A hatch hinge lug is welded on top of a 2 mm stainless cover, and the sheet alone would buckle under it. Design a reinforcement for the underside, 80 a year.

The datum is the point under the hinge's axis, in the lug's middle plane; forward is positive. The lug's foot is 22 mm long and 10 wide. The sheet is flat from 95 mm behind to 86 mm ahead, where it starts to fold down into a wall, whose inner face is 88 mm ahead. Inboard, an opening's edge runs 23.5 mm from the lug's middle.

Someone leaning on the open hatch with 200 N, 270 mm from the hinge, puts 27 N m on each of the two lugs, tipping it forward or back. The place is outdoors and, in a fire, red hot.

The 27 N m tips the lug fore and aft, so the sheet needs thickness along that line. A strip 36 mm wide has 36 × 2² / 6 = 24 mm³ in the sheet alone, and would see over 1100 MPa. A pad 6 mm thick has 216 mm³ and sees 125 MPa, under 304's yield of 205.

The 36 mm width leaves 5.5 mm to the opening's edge for the weld. Lengthwise the pad runs from 45 mm behind the hinge to 80 ahead. The longer end brings the load close to the folded wall, which is far stiffer than the flat sheet, and stops 8 mm short of its inner face, which clears the fold by 6 mm.

It is 304 like the cover, so both grow alike in a fire and the weld isn't torn. A laser-cut plate with 6 mm corners is enough; there are no holes.

The model, in build123d:

```python
"""Hatch pad. Under the skin, it spreads a hinge lug's moment"""

from build123d import *

HATCH_PAD_T = 6


def outline(points, plane=Plane.XY):
    """A face through points (x, y) or (x, y, corner radius)."""
    flat = [p[:2] for p in points]
    if sum(a[0] * b[1] - b[0] * a[1] for a, b in zip(flat, flat[1:] + flat[:1])) < 0:
        flat.reverse()
    with BuildSketch() as sketch:
        Polygon(*flat, align=None)
        for x, y, radius in (p for p in points if len(p) > 2):
            fillet(sketch.vertices().sort_by_distance((x, y, 0))[0], radius)
    return plane * sketch.sketch


def box_outline(x0, x1, y0, y1, radius=0, plane=Plane.XY):
    return outline([(*p, radius) if radius else p for p in ((x0, y0), (x1, y0), (x1, y1), (x0, y1))], plane)


with BuildPart() as pad:
    extrude(box_outline(-45, 80, -18, 18, 6), amount=-HATCH_PAD_T)

result = pad.part
```
